- A lid over the service hatch in the roof of a robot's turret, above the end of a cable chain and an earth screw.
- Datum: the centre of the hatch, which is 52 mm long (fore and aft) and 170 mm wide.
- Four M5 tapped holes in the flat roof, 28 mm ahead and behind, 95 mm to each side.
- Neighbours: an open motor well begins 38.5 mm ahead. A ridge stands 106 mm to one side and a bracket's foot 110 mm to the other. A lifting eye is screwed in 62 mm behind, with a collar of about 30 mm.
- Carton dust settles on it; tools get laid on it.
- 300 a year.

Four neighbours leave a narrow place, so the lid is a plain rectangle of 78 × 206 mm. It overlaps the hatch by 12 mm or more on every side.

It isn't quite symmetrical. Its front edge is 38 mm from the hatch's centre and its rear edge 40 mm, because the motor's well opens just ahead and a lip hanging over it would be in the way of the motor. To the sides it stops 3 mm short of the ridge and 7 mm short of the foot. The lifting eye's collar stays clear by 7 mm.

Flat 1.9 mm DC01 sheet, laser cut, carries a laid-down spanner over a 52 mm gap without trouble. Corners have a 6 mm radius, and four 5.5 mm holes take the screws. Tumbling takes off the burrs before powder coating.

CAD program (CadQuery, mm):

```python
"""Top cover."""

import cadquery as cq

CLEAR = {3: 3.4, 4: 4.5, 5: 5.5, 6: 6.6, 8: 9, 10: 11, 12: 13.5, 14: 15.5}
THIN_SHEET = 1.9


def grid_of(wide, high, at=(0, 0)):
    return [(at[0] + i * wide / 2, at[1] + j * high / 2) for i, j in ((-1, -1), (1, -1), (1, 1), (-1, 1))]


TOP_COVER, TOP_COVER_SCREWS = (80, 206), grid_of(56, 190)

thick = THIN_SHEET

result = (
    cq.Workplane("XY")
    .center(-1, 0)
    .rect(TOP_COVER[0] - 2, TOP_COVER[1])
    .extrude(thick)
    .edges("|Z")
    .fillet(6)
    .cut(cq.Workplane("XY").pushPoints(TOP_COVER_SCREWS).circle(CLEAR[5] / 2).extrude(thick))
)
```
